We need the fixed stop that ends the waist's turn on a welding robot, 300 a year. Measure from the waist axis and the floor.

The base offers a shelf 48 mm wide that ends 190 mm in front of the axis. In it is a slot 32 mm wide and 5 mm deep, its floor at height 228, open to the front and closed, with 6.5 mm corner radii, 157 mm from the axis. Two M10 threads lie in the slot's floor, 175 mm out and 9 mm either side of centre.

A lug on the turning turret, 24 mm thick, carries a polyurethane buffer on each side: 25 mm across, 10 mm high, centred at radius 176 and height 248. The buffers must land flat on your part when the turret has turned 167° either way from the position opposite the stop. The drive can push with 2000 N m. Expect weld spatter.

At 176 mm radius, 2000 N m is 11.4 kN sideways. Two screws alone should not take that in shear, so the block has a foot 31.8 mm wide that drops into the 32 mm slot, and the slot's cheeks take the push. The foot has that width over its front 23 mm; behind, the mitres narrow it to 28.7 mm, which also clears the slot's rounded corners. The M10 screws hold the block down and stop it tipping. They also keep it from sliding out of the slot's open front: the ends are mitred at 13°, so 11.4 kN × sin 13° = 2.6 kN of the push points that way. Two screws of class 10.9, tightened to 30 kN each, hold 6 kN by friction at a coefficient of 0.1.

Contact comes 13° short of the half turn. I mitre both ends at 13°, which makes the block 42.6 mm wide in front and 28.7 mm behind, so each buffer lands square. The bar is 30 mm deep and 35 mm high, which covers the whole 25 mm buffer.

From S355 bar of this section, two mitre cuts give the form. Milling then relieves the sides by the foot to a height of 6.5 mm. That is 1.5 mm more than the slot's depth, so the block seats on the slot's floor and not on the shelf. Two 11 mm holes and paint finish it.

The part in FreeCAD (millimetres):

```python
"""Stop block."""

import math
import FreeCAD as App
import Part
from FreeCAD import Vector

CLEARANCE = {2.5: 2.9, 3: 3.4, 4: 4.5, 5: 5.5, 6: 6.6, 8: 9, 10: 11, 12: 13.5}

LIMITS = {"waist": (-165, 165), "shoulder": (-90, 150), "elbow": (-175, 90), "roll": (-180, 180), "bend": (-135, 135), "twist": (-360, 360)}
OVERRUN = 2
WAIST_BUFFER = (25, 10)
STOP_SHELF, STOP_REACH, STOP_Z, STOP_BAR, STOP_H = 48, 190, (213, 228), 30, 35  # the waist's stop block, on the base's shelf
STOP_SLOT = 32
STOP_FOOT_H = 6.5
STOP_FOOT_W = STOP_SLOT - 0.2
STOP_Y, STOP_ANGLE = STOP_BAR / 2 - STOP_REACH, 180 - LIMITS["waist"][1] - OVERRUN
STOP_SCREWS = tuple(Vector(x, STOP_Y, STOP_Z[1]) for x in (-9, 9))
STOP_SCREW_D = 10
LUG_HALF = 12


def stop_half_width(y):
    """The block's ends lie square to the buffers that meet them."""
    return (-y * math.sin(math.radians(STOP_ANGLE)) - LUG_HALF - WAIST_BUFFER[1]) / math.cos(math.radians(STOP_ANGLE))


front, back = -STOP_REACH, STOP_BAR - STOP_REACH
corners = [Vector(way * stop_half_width(y), y, STOP_Z[1]) for way, y in ((-1, front), (1, front), (1, back), (-1, back))]
stop = Part.Face(Part.makePolygon(corners + corners[:1])).extrude(Vector(0, 0, STOP_H))

cuts = []
for x in (-STOP_SHELF, STOP_FOOT_W / 2):
    cuts.append(Part.makeBox(STOP_SHELF - STOP_FOOT_W / 2, STOP_BAR, STOP_FOOT_H, Vector(x, front, STOP_Z[1])))

# Clearance holes
for point in STOP_SCREWS:
    cuts.append(Part.makeCylinder(CLEARANCE[STOP_SCREW_D] / 2, STOP_H + 0.01, point))

result = stop.cut(cuts).removeSplitter()
Part.show(result)
```
